A fibre splice is protected by a stiff sleeve 60 long and 2.4 to 3 across. Our splice tray has to hold 24 of them, and this part, used in pairs, is what grips them.

The two stand with their centres 36 apart along the sleeves. Each is stuck into a fenced pocket on the tray's floor, 8 along the sleeves and 60.2 across them. The lid's underside is 8.9 above that floor. An installer presses sleeves in and pulls them out with his fingers, and they must stay put with the lid off and at any size in the range. Indoors, -15 to +60 C. Two per tray makes 8,000 a year.

Twenty-four sleeves in one row would have 2.5 mm each in a 60.2 mm pocket, less than a 3 mm sleeve. So I stack them in twos in twelve slots at 4.8 mm pitch.

The range of sizes asks for something soft: EPDM. Slots 2.2 mm wide squeeze even the 2.4 mm sleeve, and the 2.6 mm walls between them give way for a 3 mm one. Above a 1.2 mm base the slot is 6 mm deep under its lips, just two of the largest sleeves. The lips narrow it to 1.6 mm so that the upper sleeve can't creep out, and a flare to 2.8 mm above them guides the next one in.

The comb is 8.5 mm high, 0.4 mm under the lid. It is pressed in a mould that draws along the slots, so the lips are no undercut.

The model, in CadQuery:

```python
"""Splice holder. A soft comb; a pair of them holds 24 splice sleeves"""

import cadquery as cq

SLOTS, SLOT_PITCH, SLOT_W, SLOT_LIP = 12, 4.8, 2.2, 0.3     # each grips two sleeves of 2.4 to 3 mm, under its lips
HOLDER_L = 8
HOLDER_H = 8.5
HOLDER_BASE = 1.2
HOLDER_W = (SLOTS + 1) * SLOT_PITCH - SLOT_W


def symmetric(half):
    """An outline's right half, and its mirror image."""
    return half + [(-x, *rest) for x, *rest in reversed(half)]


half, lip = SLOT_W / 2, HOLDER_H - 1
slot = symmetric([(half, HOLDER_BASE), (half, lip - SLOT_LIP), (half - SLOT_LIP, lip), (half + SLOT_LIP, HOLDER_H)])
profile = (
    cq.Sketch()
    .push([(0, HOLDER_H / 2)])
    .rect(HOLDER_W, HOLDER_H)
    .reset()
    .rarray(SLOT_PITCH, 1, SLOTS, 1)
    .polygon([*slot, slot[0]], mode="s")
    .reset()
)
holder = cq.Workplane("YZ").placeSketch(profile).extrude(HOLDER_L / 2, both=True)

result = holder
```
